On the motor that rolls a robot's forearm, a wheel must drive a 9 mm wide HTD 3M belt of 84 teeth; the driven wheel has 48 teeth and the reduction is 4:3. Measured from the shaft's shoulder, the shaft is 8 mm thick and 11 mm long, with a 2 mm key and an M3 thread in its end for a screw and an 11 mm washer. The belt runs from 2 to 11 mm. The driven wheel has a rim on the side away from the motor only, which begins at 11.5 mm. Peak torque is 1.5 N m, reversing, at up to 4,700 rpm. The motor goes in with the wheel on, through a 46 mm opening. 1,500 are needed each year.

For 4:3 against 48 teeth the wheel needs 36, which gives an outside diameter of 36 × 3 / π − 0.76 = 33.62 mm. Aluminium 6061-T6 keeps the motor's inertia low, and belt pull is only 1.5 / 0.0172 = 87 N. It is turned, its grooves are milled and its keyway is broached.

The driven wheel already stops the belt from wandering forward, so one rim is enough here, on the motor's side: 38 mm across and 1.8 mm thick. Without a second rim, the cutter runs out freely at the front. That leaves 9.7 mm of teeth for the 9 mm belt.

The whole wheel is 11.5 mm wide, 0.5 mm more than the shaft is long. The end washer therefore presses on the wheel and not on the shaft, and clamps it against the shoulder. The key takes the torque.

CAD program (FreeCAD, mm):

```python
"""Pulley 36."""

import math
import FreeCAD as App
import Part
from FreeCAD import Vector

KEYS = {8: (2, 1)}  # DIN 6885: width, depth in the hub
BELT_PITCH = 3
BELT_LINE = 0.38
GROOVE_W = 2
GROOVE_DEPTH = 1.25

teeth = 36
rim = 1.8
width = 11.5
bore = 8
edge = 0.3

pulley_d = round(teeth * BELT_PITCH / math.pi - 2 * BELT_LINE, 2)
r = pulley_d / 2
rim_r = (round(pulley_d) + 4) / 2
bore_r = bore / 2

# Turned body, corners (radius, level)
corners = [
    (rim_r - edge, 0),
    (rim_r, edge),
    (rim_r, rim - edge),
    (rim_r - edge, rim),
    (r, rim),
    (r, width - edge),
    (r - edge, width),
    (bore_r + edge, width),
    (bore_r, width - edge),
    (bore_r, edge),
    (bore_r + edge, 0),
]
points = [Vector(a, 0, z) for a, z in corners]
profile = Part.Face(Part.makePolygon(points + points[:1]))
wheel = profile.revolve(Vector(0, 0, 0), Vector(0, 0, 1), 360)

# Belt grooves, round at the bottom and open to the outside
half = GROOVE_W / 2
bottom = r - GROOVE_DEPTH
start = Vector(bottom + half, half, rim)
end = Vector(bottom + half, -half, rim)
outer_end = Vector(bottom + 2 * GROOVE_W, -half, rim)
outer_start = Vector(bottom + 2 * GROOVE_W, half, rim)
groove = Part.Face(Part.Wire([
    Part.Arc(start, Vector(bottom, 0, rim), end).toShape(),
    Part.LineSegment(end, outer_end).toShape(),
    Part.LineSegment(outer_end, outer_start).toShape(),
    Part.LineSegment(outer_start, start).toShape(),
])).extrude(Vector(0, 0, width))
grooves = [groove.rotated(Vector(0, 0, 0), Vector(0, 0, 1), k * 360 / teeth) for k in range(teeth)]
wheel = wheel.cut(grooves).removeSplitter()

key_width, key_depth = KEYS[bore]
keyway = Part.makeBox(bore_r + key_depth, key_width, width, Vector(0, -key_width / 2, 0))
wheel = wheel.cut(keyway).removeSplitter()

result = wheel
Part.show(result)
```
